Two of these on each power supply connect its steel cover to the steel roof of the bay it slides into, so 400,000 are needed a year. The roof lies up to 1.5 mm above the cover and may come down almost to touch it. Each sits on a web of the 0.8 mm cover, 10.5 mm long in the direction of sliding, between two slots 4.7 mm wide: one 2.2 mm long at the front, one 1.2 mm long at the rear. The roof's edge arrives from the rear as the unit goes in, and drags the part forward. It must be fitted without a fastener and spring back after every exchange.

The contact has to give by almost its whole height, so it is a long, very thin arch: phosphor bronze strip 0.08 mm thick and 4.2 wide, standing 1.9 mm above the cover. Its crown has an inner radius of 8.5 mm. Pressed flat, it strains by 0.04 / 8.54 = 0.47%, about 515 MPa, which calls for strip in a spring temper.

The rear end goes down through its slot and hooks 2.2 mm under the web, so the drag of insertion pulls the hook against the web's edge. The front end is a foot lying 2.6 mm under the cover beyond its slot. It is free to slide forward as the arch flattens.

Flanks at 35 degrees let the roof's edge ride up. A progressive die makes the clip in one strip.

The model, in OpenSCAD:

```openscad
// Earth clip. It arches over the cover's web, whose top is z = 0. One end hooks round the web; the other slides under the cover.

$fn = 96;

SHEET = 0.8;
PLAY = 0.1;
CLIP_W = 4.2;
CLIP_T = 0.08;
CLIP_R = 8.5;
CLIP_WEB = 10.5;
CLIP_SLOPE = 35;
CLIP_FOOT = 3.5;
CLIP_HOOK = 2.5;

function way(start, end) = (end - start) / norm(end - start);
function normal(way) = [-way.y, way.x];

// Arc round a corner, shifted to the left of the middle line
function bend(start, corner, end, radius, shift) =
    let (
        way_in = way(start, corner),
        way_out = way(corner, end),
        turn = atan2(cross(way_in, way_out), way_in * way_out),
        lead = radius * tan(abs(turn) / 2),
        centre = corner - way_in * lead + normal(way_in) * sign(turn) * radius,
        heading = atan2(way_in.y, way_in.x),
        steps = $fn / 2
    )
    [for (i = [0:steps])
        let (a = heading + turn * i / steps)
        centre + [sin(a), -cos(a)] * (sign(turn) * radius - shift)];

// One side of the sheet, from the first point to the last
function side(points, thickness, radii, shift) =
    let (last = len(points) - 1)
    [
        points[0] + normal(way(points[0], points[1])) * shift,
        for (i = [1:last - 1])
            each bend(points[i - 1], points[i], points[i + 1], radii[i - 1] + thickness / 2, shift),
        points[last] + normal(way(points[last - 1], points[last])) * shift
    ];

// Sheet bent along a middle line in the XZ plane, with its width centred on the plane. There is one inner radius for each corner.
module bent(points, width, thickness, radii) {
    left = side(points, thickness, radii, thickness / 2);
    right = side(points, thickness, radii, -thickness / 2);

    // Along one side, across the end and back along the other side
    rotate([90, 0, 0])
        linear_extrude(height = width, center = true)
            polygon(concat(left, [for (i = [len(right) - 1:-1:0]) right[i]]));
}

slope = tan(CLIP_SLOPE);
foot_z = -SHEET - CLIP_T / 2;
crown = CLIP_WEB / 2 * slope + norm([1, slope]) * CLIP_T / 2;
knee = (crown - foot_z) / slope;
hook = CLIP_WEB / 2 + 3 * PLAY;

bent([
    [-knee - CLIP_FOOT, foot_z],
    [-knee, foot_z],
    [0, crown],
    [hook, crown - hook * slope],
    [hook, foot_z],
    [hook - CLIP_HOOK, foot_z]
], CLIP_W, CLIP_T, [0.5, CLIP_R, 0.3, 0.3]);
```
